**Background:** A vapour jet drives gas out of a diffusion pump's boiler sideways into a condenser. This part is the passage between the two.

**Requirements**
- The boiler is an upright stainless tube, 158.75 mm across. The condenser is an upright stainless tube, 73 mm across, with its axis 160 mm from the boiler's. Both have 1.5 mm walls.
- Each has a round port of 44.6 mm. The ports face each other at one height.
- Condensed oil must drain back to the boiler and leave no pool at either port.
- One turn of 9.5 mm cooling pipe, at 12 mm pitch, goes round the passage.
- Vacuum inside, 1 bar outside. The joints must be helium-tight.
- Oil vapour reaches it near 230 °C. No paint, zinc or leaded brass.
- 300 pumps a year, with one passage each.

The ports ask for a 44.6 mm passage. Stock tube of 47.6 mm with a 1.5 mm wall has exactly that bore, so its lowest line runs level from port to port and no sill holds oil back.

Both ends are milled as saddles, to radii of 79.4 and 36.5 mm, and sit on the outside of the two tubes. Nothing projects into the boiler, where the jet stack is lifted past, and the seams can be welded all round. The tube is 44 mm long on its top and bottom lines and 57 mm at its sides. The cooling turn takes 12 + 9.5 = 21.5 mm of that.

One bar from outside gives 0.1 × 23.8/1.5 = 1.6 MPa, so the wall is ample; it equals the condenser's, which makes an even weld.

304L welds to both stainless neighbours and goes bare into the vacuum.

The model, in build123d:

```python
"""Spout."""

from build123d import *

TUBE_WALL = 1.5
BOILER_D = 158.75
SPOUT_D = 47.625
CAN_X = 160
CAN_D = 73.025
DOWN = (Align.CENTER, Align.CENTER, Align.MAX)


def tube(d, length, wall=TUBE_WALL):
    with BuildPart() as part:
        Cylinder(d / 2, length, align=DOWN)
        Hole(d / 2 - wall)
    return part.part


with BuildPart() as part:
    with Locations(Rot(0, -90, 0)):
        add(tube(SPOUT_D, CAN_X))
    Hole(BOILER_D / 2)
    with Locations((CAN_X, 0)):
        Hole(CAN_D / 2)

result = part.part
```
